Two M6 screws hold a rectangular tube, the pelvis beam of an exoskeleton, to its back frame. Please design the nut that sits inside the tube. Nobody can get a spanner on it, so it must not spin while the screw is tightened.

Datum is the middle of the tube's length. The bore is 24 mm high and 44 mm deep, and the screws enter through the front wall at 16 mm either side of the middle, at half height. Each reaches 10 mm past that wall's inner face. Wires rise through the bore from 12 mm behind the wall. Sliding parts come in from both ends to within 32 mm of the middle. The nuts go in from the ends first. One screw may see 500 N of pull. Indoor use; 120 a year.

The tube itself can stop the nut from turning if the nut is longer than the bore is high. That asks for more than 24 mm. Room along the tube sets the other limit: centred 16 mm from the middle, a nut that lies square may be at most 32 mm long before it meets its twin or the sliding part. I choose 30 mm, which leaves 1 mm at each end. Tightening turns the nut some 26° before its corners jam in the bore, and on the way they reach 15.8 mm along the tube from the screw's axis. That leaves 0.2 mm, so the nut must not be made longer.

It is a plain plate, laser-cut from 6 mm stainless 304 and tapped M6, so it needs no coating inside the tube. Six millimetres gives one diameter of thread, ample for 500 N, and the screw's tip still shows 4 mm beyond. The width of 13.4 mm leaves 3.7 mm beside the thread and passes easily down the bore. Corners are rounded to 2 mm.

CAD program (OpenSCAD, mm):

```openscad
// Clamp nut. Too long to turn in its tube
//
// The origin is on the screw's axis, 16 mm from the middle of the tube's length, in the face that lies on the front wall.
// x runs along the tube, and z away from that wall.

$fn = 96;

CLAMP_NUT_T = 6;
NUT_L = 30;
NUT_W = 13.4;
AXIS = [[0, 0]];
eps = 0.01;

module holes(points, d, z0, z1) {
    for (p = points)
        translate([p[0], p[1], min(z0, z1) - eps])
            cylinder(d = d, h = abs(z1 - z0) + 2 * eps);
}

difference() {
    linear_extrude(CLAMP_NUT_T)
        offset(r = 2) offset(delta = -2)
            square([NUT_L, NUT_W], center = true);
    holes(AXIS, 6, 0, CLAMP_NUT_T);
}
```
